Opposite its reducer, a robot's tilting camera head needs a stub axle, and the drive for the last axis has to pass through it. Distances run along the tilt axis from the centre of the head. The head has a flat at 23 mm, with a 38 mm bore and four M3 threads on a 45 mm circle; mitre gears fill that bore up to 20 mm. The cheek of the fork begins at 33 mm and has a 52 mm bore, through which the axle goes in. A support bearing, 25 × 37 × 7 mm, sits from 42 to 49 mm in a carrier that is then screwed into that bore. Through the middle runs an 8 mm shaft with a 10 mm collar, on two bearings of 8 × 16 × 5 mm that should stand as far apart as they can, up to 49 mm. The support bearing sees about 0.6 kN when the arm swings 10 kg. Make 100 a year.

All the seats share one axis, so this is a turned part, in C45 for the sake of thin walls round pressed bearings. A 38 mm spigot, 3 mm long, centres it in the head. A flange of 51 × 4 mm takes the four M3 screws. It ends at 27 mm and the screw heads at 30, so they pass the cheek with 3 mm to spare.

Beyond the flange the stem is 28 mm thick and steps down to the 25 mm journal, which gives the support bearing its shoulder. The two small bearings sit at the very ends, at 20 and 44 mm. The outer one lies inside the journal and still leaves a 4.5 mm wall. A 14 mm bore between them makes both shoulders and clears the shaft's collar. At the flange, 600 N × 18.5 mm on a section modulus of 2,020 mm³ gives 5.5 MPa.

The model, in FreeCAD:

```python
"""Trunnion."""

import math
import FreeCAD as App
import Part
from FreeCAD import Vector

CLEARANCE = {3: 3.4, 4: 4.5, 5: 5.5, 6: 6.6, 8: 9, 10: 11, 12: 13.5, 16: 18}
PRESS_FIT = 0.012  # outer rings of the two small bearings, each against a shoulder


def ring(diameter, count, start=0):
    return tuple((diameter / 2 * math.cos(a), diameter / 2 * math.sin(a)) for a in (math.radians(start + 360 * k / count) for k in range(count)))


MITRE_DISTANCE = 20
FORK_HALF = 49
TILT_HALF = 23
TRUNNION_D, TRUNNION_FLANGE_D, TRUNNION_FLANGE, JOURNAL_D = 38, 51, 4, 25


def turned(*points):
    """A solid of revolution about Z, from the corners (r, z) of its section."""
    corners = [Vector(r, 0, z) for r, z in points]
    section = Part.Face(Part.makePolygon(corners + corners[:1]))
    return section.revolve(Vector(0, 0, 0), Vector(0, 0, 1), 360)


CROSS_BEARINGS, SUPPORT_BEARING = (MITRE_DISTANCE, FORK_HALF - 5), FORK_HALF - 7
TRUNNION_OUTSIDE = ((TRUNNION_D / 2 - 0.5, MITRE_DISTANCE), (TRUNNION_D / 2 - 0.015, MITRE_DISTANCE + 0.5), (TRUNNION_D / 2 - 0.015, TILT_HALF), (TRUNNION_FLANGE_D / 2, TILT_HALF),
                    (TRUNNION_FLANGE_D / 2, TILT_HALF + TRUNNION_FLANGE), (14, TILT_HALF + TRUNNION_FLANGE), (14, SUPPORT_BEARING), (JOURNAL_D / 2, SUPPORT_BEARING),
                    (JOURNAL_D / 2, FORK_HALF - 0.5), (JOURNAL_D / 2 - 0.5, FORK_HALF))
CROSS_SEAT_R = (16 - PRESS_FIT) / 2
TRUNNION_INSIDE = ((8.3, MITRE_DISTANCE), (CROSS_SEAT_R, MITRE_DISTANCE + 0.3), (CROSS_SEAT_R, CROSS_BEARINGS[0] + 5), (7, CROSS_BEARINGS[0] + 5), (7, CROSS_BEARINGS[1]),
                   (CROSS_SEAT_R, CROSS_BEARINGS[1]), (CROSS_SEAT_R, FORK_HALF - 0.3), (8.3, FORK_HALF))
TRUNNION_HOLES = [Part.makeCylinder(CLEARANCE[3] / 2, TRUNNION_FLANGE, Vector(x, y, TILT_HALF)) for x, y in ring(45, 4, 45)]

trunnion = turned(*TRUNNION_OUTSIDE, *reversed(TRUNNION_INSIDE))
trunnion = trunnion.cut(TRUNNION_HOLES)

result = trunnion
Part.show(result)
```
